We need the lid of a titration head. It closes a drum and holds the probes over the beaker. Datum: the drum's axis and the lid's top face.

- Drum: PBT-GF30, with a 74 mm bore at 1 above the lid's top, which narrows downward by 1° a side. The lid stands on a 73 mm flange 16 below the top. The flange is 67 inside, of the same plastic, and welded into the drum.
- Probes: a stirrer in the middle and two electrodes, all with NS 14.5 joints (taper 1:10, 20 long), and four dosing tips with NS 7.5. Electrodes have 12 mm shafts that reach 98 down, full width to 86. Below 26 the stirrer is a 7 mm rod; its 17 mm propeller turns more than 103 down, and snaps on from below the lid.
- Beaker: rim 26 below the top; inside 53.5 across at the rim, and 37.7 at the floor, 86.5 lower.

No probe may touch the beaker's wall or another probe. They are pushed in and pulled out by hand many times a day. The lid is permanent, and sees vapour and splashes of dilute acid and alkali. 2,500 a year.

The beaker narrows downward, and that decides the seats. The electrodes need 17 mm from the middle, or the walls between the joints become too thin; here about 2.5 mm remains. Hung upright, an electrode would reach 23 mm from the axis, but the beaker's inside is only 21.3 where the full shaft ends. So I lean every outer seat inward by 2.3°, which leaves about 1.7 mm, and 4 mm to the stirrer's rod.

The four tip seats stand on a 19 mm radius in the gaps that are left, also leaning. All tapers are 1:10, so probes wedge by hand and come out again.

I mould the lid in PBT-GF30 as an upturned cup: a 2.5 mm top, a skirt 1.5 to 1.9 mm thick that stands on the flange 16 below, and a tapered boss round each seat. Pins in the mould form the tapers, so the seats need no machining.

The lid's outside and the drum's bore are the same 1° cone. Without play, a lid 0.1 mm too wide would stick 2.9 mm above the flange, so I make it 0.4 mm smaller than the bore in diameter. That play can shift the probes by 0.2 mm, which still leaves the electrodes 1.5 mm to the beaker's wall.

A loose lid would come up with the probe that is pulled out. So a pointed ridge, 0.7 mm wide and 0.6 mm high, runs round the skirt's foot, and an ultrasonic weld melts it into the flange. Over the ridge's width alone the weld has 157 mm², and a pull of 100 N loads it with only 0.6 MPa.

The model, in build123d:

```python
"""Probe plate. Closes the drum, and holds the probes in taper seats that lean toward the beaker's middle."""

import math
from build123d import *

DRAFT = 1
DEEP_DRAFT = 0.5
WALL = 3
THIN_WALL = 2.5
SEAM_Z = 210
ARM_TOP = 92
DRUM_D = 80
DRUM_Z = 65
SEAT_FLANGE = (73, 7)
PLATE_PLAY = 0.4  # in the drum, on the diameter
WELD_RIDGE = (0.7, 0.6)  # width and height of the ridge that an ultrasonic weld melts into the flange
TAPER, SEAT_L, NS_LARGE, NS_SMALL, PROBE_LEAN = math.degrees(math.atan(1 / 20)), 20, 14.5, 7.5, 2.3  # NS 14.5 and NS 7.5 tapers, 1:10
PROBE_Z = SEAM_Z + ARM_TOP - 1
SEATS = {"stirrer": (NS_LARGE, 0, 0), "electrode": (NS_LARGE, 17, -5), "spare": (NS_LARGE, 17, 100), "tip": (NS_SMALL, 19, 205),
         "second tip": (NS_SMALL, 19, 255), "third tip": (NS_SMALL, 19, 302), "fourth tip": (NS_SMALL, 19, 158)}  # size, radius, angle
CUT = Mode.SUBTRACT


def lean(height, angle=DRAFT):
    """How far a drafted wall moves in over its height."""
    return abs(height) * math.tan(math.radians(angle))


def polar(radius, angle, about=(0, 0)):
    return about[0] + radius * math.cos(math.radians(angle)), about[1] + radius * math.sin(math.radians(angle))


def turned(profile, mode=Mode.ADD):
    """Feature: a profile of (radius, z) revolved about z, at the current locations."""
    with BuildPart() as feature:
        with BuildSketch(Plane.XZ):
            Polygon(*profile, align=None)
        revolve(axis=Axis.Z)
    add(feature.part, mode=mode)


def boss(d, z0, z1, draft=0, mode=Mode.ADD):
    """Feature: a round boss, d across at z0, that narrows toward z1 by its draft."""
    turned([(0, z0), (d / 2, z0), (d / 2 - lean(z1 - z0, draft), z1), (0, z1)], mode)


def bore(d, z0, z1, draft=0):
    boss(d, z0, z1, draft, CUT)


def at(xy, z, turn=0):
    return Location((*xy, z), (0, 0, turn))


SEAT_PLACES = {name: at(polar(r, a), 0, a) * Location((0, 0, 0), (0, PROBE_LEAN if r else 0, 0)) for name, (_, r, a) in SEATS.items()}


def probe_seats(mode=CUT):
    """Feature: the taper seats."""
    for name, (size, _, _) in SEATS.items():
        with Locations(SEAT_PLACES[name]):
            boss(size + 0.2, 2, -SEAT_L * size / NS_LARGE - 2, TAPER, mode)


low = SEAM_Z + DRUM_Z + WALL + SEAT_FLANGE[1] - PROBE_Z
with BuildPart() as plate:
    boss(DRUM_D - 2 * WALL - 2 * lean(1) - PLATE_PLAY, 0, low, DRAFT)
    bore(DRUM_D - 2 * WALL - 4, low, -THIN_WALL, DEEP_DRAFT)
    wide, high = WELD_RIDGE
    middle = (DRUM_D / 2 - WALL - 2 + SEAT_FLANGE[0] / 2) / 2  # of the face where skirt and flange meet
    turned([(middle - wide / 2, low), (middle + wide / 2, low), (middle, low - high)])
    for name, (size, _, _) in SEATS.items():
        with Locations(SEAT_PLACES[name]):
            boss(size + 3.6, -1, -SEAT_L * size / NS_LARGE, TAPER)
    probe_seats()

result = plate.part
```
